Two belts in series drive the last axis of a robot's wrist. Design the double pulley that joins them. It turns on a fixed 8 mm pin, on two 8 × 16 × 5 ball bearings with a 10 mm spacer between their inner rings, and heights count from the pin's shoulder. Both belts are HTD 5M, 9 mm wide. The first comes from a 14-tooth motor pulley with its middle at 6.5 mm; the second goes to a 50-tooth pulley with its middle at 18.5 mm. Both of those have a single rim, on the outer side. The endless belts are laid on from outside. Together the two steps must give at least 7:1. The cover's inside is at 26.8 mm, and the pin's screw and washer need the last few. Peak torque here is about 2.2 N m. The distances between axes can follow your tooth counts. One per robot, 400 robots a year.

With 36 and 18 teeth the steps are 36/14 and 50/18, together 7.1:1. The small wheel can't shrink much, because a bearing sits inside it: 18 teeth leave 3.5 mm between root and bore, 16 would leave under 2 mm.

Both wheels are one piece of 6061, so no key or joint has to pass the torque between them. It is turned, the teeth are milled, and it is anodised. It ends at 23.5 mm.

The large wheel comes first, with its rim on the support's side. The small one has its rim between the two sets of teeth. Each belt is thus open to the outside and held on its other edge by its partner's rim.

The bearings go in from both ends, at 0 to 5 and 15 to 20 mm, on either side of a land with a 14 mm bore. The seats have 0.03 mm of play, for bonding. Both belts pull between the bearings' middles or within 1 mm of them, so the pulley hardly tips.

CAD program (CadQuery, mm):

```python
"""Idler pulley."""

import math
import cadquery as cq

SLIP = 0.03


def polar(r, angle):
    return r * math.cos(math.radians(angle)), r * math.sin(math.radians(angle))


def spaced(count, first=0):
    return [first + 360 * k / count for k in range(count)]


def arcs(circles):
    """The arcs (start, middle, end) of a line led anticlockwise round circles (u, v, r). A negative r makes a hollow."""
    normals = []
    for (u0, v0, r0), (u1, v1, r1) in zip(circles, circles[1:] + circles[:1]):
        normals.append(math.atan2(v1 - v0, u1 - u0) - math.acos((r0 - r1) / math.hypot(u1 - u0, v1 - v0)))
    out = []
    for (u, v, r), enter, leave in zip(circles, normals[-1:] + normals, normals):
        sweep = (leave - enter) % math.tau if r > 0 else -((enter - leave) % math.tau)
        out.append([(u + r * math.cos(a), v + r * math.sin(a)) for a in (enter, enter + sweep / 2, leave)])
    return out


def outline(circles, z=0):
    """The closed wire of those arcs and their tangents."""
    bends = arcs(circles)
    sketch = cq.Workplane("XY", origin=(0, 0, z)).moveTo(*bends[0][0])
    for bend, following in zip(bends, bends[1:] + bends[:1]):
        sketch = sketch.threePointArc(bend[1], bend[2]).lineTo(*following[0])
    return sketch.close()


def swung(circles, angle):
    """Circles turned about their origin."""
    c, s = polar(1, angle)
    return [(u * c - v * s, u * s + v * c, r) for u, v, r in circles]


def stepped(outside, inside, lead=0.4):
    """The half section of a turned piece, from lengths (diameter, from, to) in rising order; outer corners are chamfered where there is room."""
    corners = [(d / 2, z) for d, *ends in outside for z in ends]
    corners += [(d / 2, z) for d, *ends in inside for z in ends][::-1]
    points = []
    for a, b, c in zip(corners[-1:] + corners, corners, corners[1:] + corners[:1]):
        convex = (b[0] - a[0]) * (c[1] - b[1]) - (b[1] - a[1]) * (c[0] - b[0]) > 0
        if convex and min(math.dist(a, b), math.dist(b, c)) > 2.2 * lead:
            points += [tuple(v + (w - v) * lead / math.dist(b, q) for v, w in zip(b, q)) for q in (a, c)]
        else:
            points.append(b)
    return points


BELT_PITCH = 5
BELT_CORD = 0.57
TEETH_W, RIM, RIM_RISE = 10, 1.5, 2.5
TOOTH_DEPTH, TOOTH_ROOT, TOOTH_TIP, TOOTH_FLARE = 2.2, 1.6, 0.48, 6  # the HTD 5M groove: depth, radii and flank angle
IDLER_WHEEL, IDLER_PINION, IDLER_BORE = 36, 18, 16  # teeth, teeth, diameter


def tip_d(teeth):
    """The diameter over the teeth of an HTD 5M pulley."""
    return round(teeth * BELT_PITCH / math.pi - 2 * BELT_CORD, 1)


def gap(tip):
    """The groove on +X, anticlockwise: the rounded tip before it, its root, and the tip after it."""
    rim, root = tip / 2 - TOOTH_TIP - 0.01, tip / 2 - TOOTH_DEPTH + TOOTH_ROOT
    u, v = polar(rim, TOOTH_FLARE + math.degrees(math.asin((TOOTH_ROOT + TOOTH_TIP - root * math.sin(math.radians(TOOTH_FLARE))) / rim)))
    return [(u, -v, TOOTH_TIP), (root, 0, -TOOTH_ROOT), (u, v, TOOTH_TIP)]


def belt_teeth(teeth, z):
    """The ring to cut away around the teeth."""
    tip = tip_d(teeth)
    wheel = outline([circle for a in spaced(teeth) for circle in swung(gap(tip), a)], z)
    return wheel.moveTo(0, 0).circle(tip / 2 + 1).extrude(TEETH_W)


WHEEL_TIP, PINION_TIP = tip_d(IDLER_WHEEL), tip_d(IDLER_PINION)
BEARING_W, IDLER_SPAN = 5, 15  # one bearing under each belt, with a spacer between
IDLER_STEP = RIM + TEETH_W + 2  # the pinion's teeth begin here
IDLER_SECTION = stepped(
    [
        (WHEEL_TIP + 2 * RIM_RISE, 0, RIM),
        (WHEEL_TIP, RIM, RIM + TEETH_W),
        (PINION_TIP + 2 * RIM_RISE, RIM + TEETH_W, IDLER_STEP),
        (PINION_TIP, IDLER_STEP, IDLER_STEP + TEETH_W),
    ],
    [
        (IDLER_BORE + SLIP, 0, BEARING_W),
        (14, BEARING_W, IDLER_SPAN - 0.2),
        (IDLER_BORE + SLIP, IDLER_SPAN - 0.2, IDLER_STEP + TEETH_W),
    ],
)

result = (
    cq.Workplane("XZ")
    .polyline(IDLER_SECTION)
    .close()
    .revolve(360, (0, 0), (0, 1))
    .cut(belt_teeth(IDLER_WHEEL, RIM))
    .cut(belt_teeth(IDLER_PINION, IDLER_STEP))
)
```
